Opposite its reducer, a robot's wrist is steadied by a 30 × 42 × 7 ball bearing behind a 35 × 42 × 4 shaft seal, and both need a holder in the forearm's cheek. Measured outward from the floor of the cheek's seat, which is 62 mm across, 20 deep and has four M3 threads on 55, the bearing lies from 7 to 14 mm and the 35 mm seal journal from −4 to 4.4, where a lead-in cone begins that narrows to 32 mm at 7; the bearing's inner ring is fixed on the wrist. The reducer alone must set the wrist's axis, so the holder may not force it sideways when fitted, and the bearing should be free to settle lengthwise. Sudden roll can put up to 650 N on the bearing, and the joint faces spatter and wet dust.

A reducer and a bearing on one axis fight each other unless one gives way, so this holder is made to float. It is a plain ring of 6061, 61.9 mm across in a 62 mm seat. With the bearing in and its own screws still loose, it finds the reducer's axis within that 0.1 mm, and is then tightened.

One bore of 42.01 mm serves seal and bearing. The outer ring has 0.01 mm of play in it and can slide, so the wrist can settle lengthwise. At the inner end a 1 mm lip with a 37 mm bore backs the seal and clears its 35 mm journal.

The ring is 15 mm long, 1 mm past the bearing. At 650 N the seat sees only 650 / (42 × 7) = 2.2 MPa, so aluminium will do. Four 3.4 mm holes leave 4.8 mm of wall toward the bearing.

The part in OpenSCAD (millimetres):

```openscad
// Support cap. Z points outward along the wrist's axis, and the floor of the cheek's seat is at z = 30.

$fn = 96;
eps = 0.5;

CLEAR = 3.4;  // M3
B6806_D = 42;
SLIP = 0.01;
ALIGN = 0.1;  // play of a support bearing's carrier, which finds the reducer's axis before its screws are tightened
BEND_GEAR_D = 62;
BEND_SEAT = 30;
SUPPORT_PCD = 55;
SUPPORT_COUNT = 4;

top = 45;
edge = 0.3;  // lead-in chamfer at every edge
shoulder = BEND_SEAT + 1;
outside_r = (BEND_GEAR_D - ALIGN) / 2;
bore_r = 37 / 2;
seat_r = (B6806_D + SLIP) / 2;


// Copies its children around a pitch circle.
module ring(pcd, count, start = 0) {
    for (k = [0 : count - 1])
        rotate([0, 0, start + 360 * k / count])
            translate([pcd / 2, 0, 0])
                children();
}

// The turned piece, with a lead-in chamfer at every edge.
module turned() {
    rotate_extrude()
        polygon([
            // outside
            [outside_r - edge, BEND_SEAT],
            [outside_r, BEND_SEAT + edge],
            [outside_r, top - edge],
            [outside_r - edge, top],
            // bearing's seat
            [seat_r + edge, top],
            [seat_r, top - edge],
            [seat_r, shoulder],
            // bore
            [bore_r + edge, shoulder],
            [bore_r, shoulder - edge],
            [bore_r, BEND_SEAT + edge],
            [bore_r + edge, BEND_SEAT]
        ]);
}

difference() {
    turned();

    // Holes for screws, right through the turned piece
    ring(SUPPORT_PCD, SUPPORT_COUNT)
        translate([0, 0, BEND_SEAT - eps])
            cylinder(d = CLEAR, h = top - BEND_SEAT + 2 * eps);
}
```
